- Carries the encoder's receptacle and closes the opening under it in a motor's rear cover.
- Datum: centre of the receptacle.
- Receptacle: flange 25 mm square and 1.7 mm thick, body Ø15 below it, four M3 × 6 screws on an 18.3 mm square. A 0.8 mm gasket lies under the flange and a 0.5 mm washer under each head.
- Cover: flat pad about 68 × 26.5 mm, opening 30 × 18 mm, M3 threads on 57 × 16 mm, gasket round the edge.
- Loads: plugging by hand and a tug on the cable.
- Sealed to IP67, about 100 °C.
- 4,000 a year.

Everything here is flat, so a laser-cut plate in 5052 does the job without a tool; the holes are drilled and tapped in a jig, and the plate is painted.

The receptacle's screws set the least thickness. Of their 6 mm, washer, flange and gasket use 3.0 mm, which leaves 3.0 mm in the thread, one full diameter. At 4.76 mm the plate holds all of that with 1.8 mm to spare. It is also four times as stiff as a 3 mm plate, which helps it to press evenly on a gasket whose screws stand 57 mm apart.

The outline is 67 × 26 mm with 3 mm corners, so it stays on the pad. The 16 mm bore leaves 0.5 mm round the receptacle's body. The tapped holes keep 3.4 mm of metal to the bore and 2.3 mm to the plate's long edges.

CAD program (FreeCAD, mm):

```python
"""Receptacle plate."""

import FreeCAD as App
import Part
from FreeCAD import Vector

CLEAR = {3: 3.4, 4: 4.5, 5: 5.5, 6: 6.6, 8: 9}
PAD_W = 67
LID_L, LID_T, LID_HOLES = 26, 4.76, (57, 16)
LID_BORE_D = 16
SIGNAL_HOLES = 18.3


def corners(w, h):
    return [(-w / 2, -h / 2), (w / 2, -h / 2), (w / 2, h / 2), (-w / 2, h / 2)]


SIGNAL_SCREWS = corners(SIGNAL_HOLES, SIGNAL_HOLES)

plate = Part.makeBox(PAD_W, LID_L, LID_T, Vector(-PAD_W / 2, -LID_L / 2, 0))
upright = [e for e in plate.Edges if abs(e.CenterOfMass.z - LID_T / 2) < 1e-6]
plate = plate.makeFillet(3, upright)

holes = [Part.makeCylinder(LID_BORE_D / 2, LID_T)]
for x, y in corners(*LID_HOLES):
    holes.append(Part.makeCylinder(CLEAR[3] / 2, LID_T, Vector(x, y, 0)))
for x, y in SIGNAL_SCREWS:
    holes.append(Part.makeCylinder(3 / 2, LID_T, Vector(x, y, 0)))

result = plate.cut(holes)
Part.show(result)
```
